In a robot's elbow, two hollow journals enter from opposite sides and push the inner rings of two tapered roller bearings toward each other. This part stands between the journals' ends and decides how far they go, and so the bearings' preload of 0.04 mm.

Along the elbow's axis:
- It lies in a bore of 40 mm in the upper arm, which rocks round it while spacer and journals stand still.
- An M16 tie rod, 16 mm across, passes through it and pulls the journals together.
- The journals' end faces are ring-shaped, 17 mm inside and 60 mm outside.
- The distance needed between them varies from arm to arm, from 75.86 to 76.46 mm. On each arm the width over the two seated inner rings is measured before assembly; the distance is that width, less the lengths of the journals' two seats, from shoulder to end face, and less the preload.

The space is full of grease. The joint rocks under load day and night, and the spacer must not settle. One goes into each of 800 robots a year.

No fixed length can set 0.04 mm of preload when the gap itself varies by 0.6 mm. So the spacer is turned too long, at 76.8 mm, and both ends are ground to the length worked out for its own arm. Nominal length is 76 mm.

It is a plain sleeve of quenched and tempered 42CrMo4, whose ends do not settle under the tie rod's pull. The outside is 36 mm, which leaves 2 mm all round in the bore if the spacer is central. The hole is 18 mm, 1 mm clear of the rod on each side.

But nothing keeps it central. The rod has 0.5 mm of play all round in the journals, and the spacer 1 mm on the rod, so it can be clamped 1.5 mm off centre. With an outside of 38 mm it would have only 1 mm of room, and could lie against the bore and rub there as the arm rocks. The 2 mm leave 0.5 mm at worst.

At 36 mm it has 763 mm² of section against 201 mm² in the rod, so for the same length the spacer shortens by just over a quarter of what the rod stretches. That is still 0.005 mm for each 10 kN of pull, and at 40 kN it would add half the preload again. So the tie rod's tightening torque must be fixed first, and the spacer ground longer by what that pull takes off it. The edges are chamfered by 0.8 mm before grinding, and about half of that is left afterwards.

The length of the model, in CadQuery, has no allowance for the tie rod's pull:

```python
"""Elbow spacer."""

import cadquery as cq

LEAD_IN = 0.8

ELBOW_SEAT = 38  # inner face of each tapered roller bearing
ELBOW_BORE = 40
SPACER_BLANK = 76.8

# Nothing centres it: it can be clamped 1.5 off the axis, and has 2 of room all round in the bore
spacer = (
    cq.Workplane("XY", origin=(0, 0, -SPACER_BLANK / 2))
    .circle((ELBOW_BORE - 4) / 2)
    .circle(18 / 2)
    .extrude(SPACER_BLANK)
    .edges("%CIRCLE")
    .chamfer(LEAD_IN)
)

result = spacer.intersect(cq.Workplane("XY").cylinder(2 * ELBOW_SEAT, ELBOW_BORE))
```
